A conductor carries 10 W at 7.9 to 8.4 GHz from a filter to a coaxial jack, inside a metal block, at 50 ohm. Take the filter's upright axis and the height of the jack's axis as the datum. The jack lies level, 15 mm to one side, and its solder cup (2.05 mm bore, 3 mm deep) opens 3.5 mm from the filter axis's plane. A channel 3.6 mm wide leads across and turns to the cup. A 4.6 mm bore leads down to the filter's own 7 mm bore, which begins 3.5 mm below the datum. The filter's topmost tuning screw lies 11.85 mm below the datum and mustn't be touched: the wire couples to it across a gap, and a trimmer above the wire sets the coupling on the bench. The joint is soldered, and 40 antennas are built a year.

The channel sets the diameter. A round wire between two walls has 50 ohm when they stand 1.8 diameters apart, so 3.6 mm asks for 2 mm wire. In the 4.6 mm bore the ratio is 2.3, which is 50 ohm again, and 2 mm also slips into the solder cup.

The wire goes down 11.35 mm on the filter's axis and ends 0.5 mm above the tuning screw. Its last 7.85 mm stand in the 7 mm bore as a probe that couples to the filter, and aren't a 50 ohm line. It runs 15 mm across and turns 6 mm towards the jack. Both bends have a 3 mm radius on the centre line. The last one so ends 3 mm out, and the straight end enters the cup by 2.5 mm.

Brass C260 bends cold without cracking and solders well. At 8 GHz the current keeps to the surface, so the wire is silver-plated after bending.

The model, in FreeCAD:

```python
"""Coupling wire. Runs from the transmit jack's solder cup into the transmit filter. The origin is on the jack's axis; the filter's axis stands at x = -15, y = 0."""

import math
import FreeCAD as App
import Part
from FreeCAD import Vector

FILTER_SPACING = 30
FILTER_HIGH = 74
FILTER_PORT_Z = 6
TUNER_STEPS = (FILTER_PORT_Z + 3, 6.4, 7, 7.1, 7.1, 7.2, 7.1, 7.1, 7, 6.4)
TUNER_ZS = [sum(TUNER_STEPS[:i + 1]) for i in range(len(TUNER_STEPS))]  # ten poles, 0.1 dB Chebyshev, 500 MHz wide
TUNER_D = 2.5
PROBE_ENDS = [TUNER_ZS[-1] + TUNER_D / 2 + gap - FILTER_HIGH for gap in (0.5, 0.4)]  # from the filter's shoulder, on which the block sits; the first is the wire's end, 0.5 over the top tuning screw, and the second isn't used here
TRANSMIT_PORT = (0, 10.5)
WIRE_D, WIRE_BEND, WIRE_Z, WIRE_TAIL = 2, 3, TRANSMIT_PORT[1], 6
WIRE_LEG, WIRE_RUN = WIRE_Z - PROBE_ENDS[0], FILTER_SPACING / 2 + TRANSMIT_PORT[0]

x = TRANSMIT_PORT[0]
start = Vector(x - WIRE_RUN, 0, -WIRE_LEG)
bend1_start = Vector(x - WIRE_RUN, 0, -WIRE_BEND)
bend1_end = Vector(x - WIRE_RUN + WIRE_BEND, 0, 0)
bend2_start = Vector(x - WIRE_BEND, 0, 0)
bend2_end = Vector(x, WIRE_BEND, 0)
end = Vector(x, WIRE_TAIL, 0)

m = WIRE_BEND * (1 - math.sqrt(0.5))  # from the corner to the middle of the bend, along each leg
bend1_mid = Vector(x - WIRE_RUN + m, 0, -m)
bend2_mid = Vector(x - m, m, 0)

path = Part.Wire([
    Part.LineSegment(start, bend1_start).toShape(),
    Part.Arc(bend1_start, bend1_mid, bend1_end).toShape(),
    Part.LineSegment(bend1_end, bend2_start).toShape(),
    Part.Arc(bend2_start, bend2_mid, bend2_end).toShape(),
    Part.LineSegment(bend2_end, end).toShape(),
])
profile = Part.Wire([Part.makeCircle(WIRE_D / 2, start, Vector(0, 0, 1))])
wire = path.makePipeShell([profile], True, False)

result = wire
Part.show(result)
```
